Side wall of a cargo drone's fuselage, tying two decks and the arms together. Positions are y/z in mm: y aft from midway between the rotors, z above ground.

- Stands on the lower deck at z 210; the rear cowl's front face slopes from 241.7/209 to 198.7/345.
- M4 arm members: −305/217, −16/362, 114/362. Each arm lifts 105 N.
- M3 posts: y −200, −82, 66, 186 at z 240 and 326; −227/425, 146/425.
- M3 brackets: −372/316, −372/338.
- Cylinder cradles: −183/424, 130/424.
- Skin: −117/458, −259/439, −48/234, 112/234, 5/310. Cowl: 226/226, 188/384.
- Front arm and its member pass below z 269, ahead of y −325. Rear arm, clamp and member pass within y 14–98, z 352–418.
- Cooling air: three ducts 29 × 46 at y −24, 35, 94, z 299; a scoop covers y −200 to −76.
- Lamp lead: 7 mm, 32/250. Plug: 16 × 10 oval, −317/342.
- 20 a year.

The wall works as a shear web between the arms and the decks, so I want a thin, strong, flat sheet: 0.8 mm 7075-T6, routed and anodised. All fastenings come through its face, and nothing needs a bend.

The lower front corner is cut away for the front arm. The rear arm gets a window of 104 × 75 mm, which leaves a strip only 14 mm high above it. That strip may bow elastically near full thrust, and needs a load test.

The three air openings match their ducts. Between the second and third, 30 mm of sheet remains, and the post at y 66 stands behind it as a stiffener. The scoop's opening is 90 × 112 mm and lies between the posts at y −200 and −82.

The top edge rises to z 466 only round the skin screw at y −117. The rear edge follows the cowl's slope.

CAD program (CadQuery, mm):

```python
"""Right wall."""

import cadquery as cq

FRONT = -377
REAR = 241
DECK = 1
WALL = 0.8
BAR = 8
LOWER, UPPER = 209, 354  # undersides of the decks
LOWER_TOP = LOWER + DECK
UPPER_TOP = UPPER + DECK
WALL_KNEE, WALL_TOP = (198, 345), 440
POST_YS, WALL_POST_Y, POST_ZS = (-200, -82, 186), 66, (240, 326)  # the fourth post stiffens the wall between its air slots
CANOPY_YS = (-227, 146)
CANOPY_POST_Z = 425
BRACKET_Y, BRACKET_ZS = FRONT + DECK + BAR / 2, (316, 338)
NOTCH_Y, NOTCH_Z = -321, 279
SERVICE_AT, SERVICE_HOLE = (-317, 342), (16, 10)
M3_HOLE = 3.4
M4_HOLE = 4.5
MEMBER_T = 14
FRONT_EAR_Y = -305
REAR_EAR_YS = (-16, 114)
TANK_L = 457
TANK_DOME = 50
NECK_L = 20
TANK_FRONT = -245
CRADLE_W = 24
CRADLE_YS = (TANK_FRONT + TANK_DOME + CRADLE_W / 2, TANK_FRONT + TANK_L - NECK_L - TANK_DOME - CRADLE_W / 2)
WING_Z = 424
PANEL_SCREWS = ((-117, 458), (-259, 439))
FLANK_SCREWS = ((-48, 234), (112, 234), (5, 310))
SLOT_YS, SLOT_Z, SLOT = (-24, 35, 94), 299, (29, 46)
LIGHT_AT = (32, 250)
LIGHT_HOLE = 7
COWL_SCREWS = ((226, 226), (188, 384))


def window(x0, x1, y0, y1, radius):
    """A cutter for a window with that corner radius."""
    return (
        cq.Workplane("XY")
        .center((x0 + x1) / 2, (y0 + y1) / 2)
        .rect(x1 - x0, y1 - y0)
        .extrude(WALL)
        .edges("|Z")
        .fillet(radius)
    )


WALL_POST_SCREWS = [(WALL_POST_Y, z) for z in POST_ZS]
WING_SCREWS = [(y, WING_Z) for y in CRADLE_YS]
MEMBER_ZS = (LOWER_TOP + MEMBER_T / 2, UPPER_TOP + MEMBER_T / 2)
WALL_SCREWS = [*((y, z) for y in POST_YS for z in POST_ZS), *((y, CANOPY_POST_Z) for y in CANOPY_YS), *((BRACKET_Y, z) for z in BRACKET_ZS)]
EAR_SCREWS = [(FRONT_EAR_Y, MEMBER_ZS[0]), *((y, MEMBER_ZS[1]) for y in REAR_EAR_YS)]

# Drawn with the aircraft's y along x, and its z along y.
outline = [(NOTCH_Y, LOWER_TOP), (REAR, LOWER_TOP), WALL_KNEE, (WALL_KNEE[0], WALL_TOP), (-85, WALL_TOP), (-104, 466), (-130, 466), (-150, 448), (-300, 448), (-335, WALL_TOP), (FRONT, 376), (FRONT, NOTCH_Z), (NOTCH_Y, NOTCH_Z)]
inside = [WALL_KNEE, (-85, WALL_TOP), (-150, 448), (NOTCH_Y, NOTCH_Z)]

# A routed plate; its inside corners keep the cutter's radius.
wall = (
    cq.Workplane("XY")
    .polyline(outline)
    .close()
    .extrude(WALL)
    .edges("|Z")
    .filter(lambda e: (round(e.Center().x), round(e.Center().y)) in inside)
    .fillet(2.0)
)

inlets = [
    (-186, -96, 232, 344, 12),  # behind the scoop, below the upper deck, and round the rear arm
    (0, 104, UPPER - 3, 426, 4),
    *((y - SLOT[0] / 2, y + SLOT[0] / 2, SLOT_Z - SLOT[1] / 2, SLOT_Z + SLOT[1] / 2, 3) for y in SLOT_YS),
]
for inlet in inlets:
    wall = wall.cut(window(*inlet))

result = (
    wall
    .pushPoints([*WALL_SCREWS, *WALL_POST_SCREWS, *PANEL_SCREWS, *FLANK_SCREWS, *COWL_SCREWS, *WING_SCREWS])
    .circle(M3_HOLE / 2)
    .cutBlind(WALL)
    .pushPoints(EAR_SCREWS)
    .circle(M4_HOLE / 2)
    .cutBlind(WALL)
    .pushPoints([LIGHT_AT])
    .circle(LIGHT_HOLE / 2)
    .cutBlind(WALL)
    .pushPoints([SERVICE_AT])
    .slot2D(*SERVICE_HOLE)
    .cutBlind(WALL)
)
```
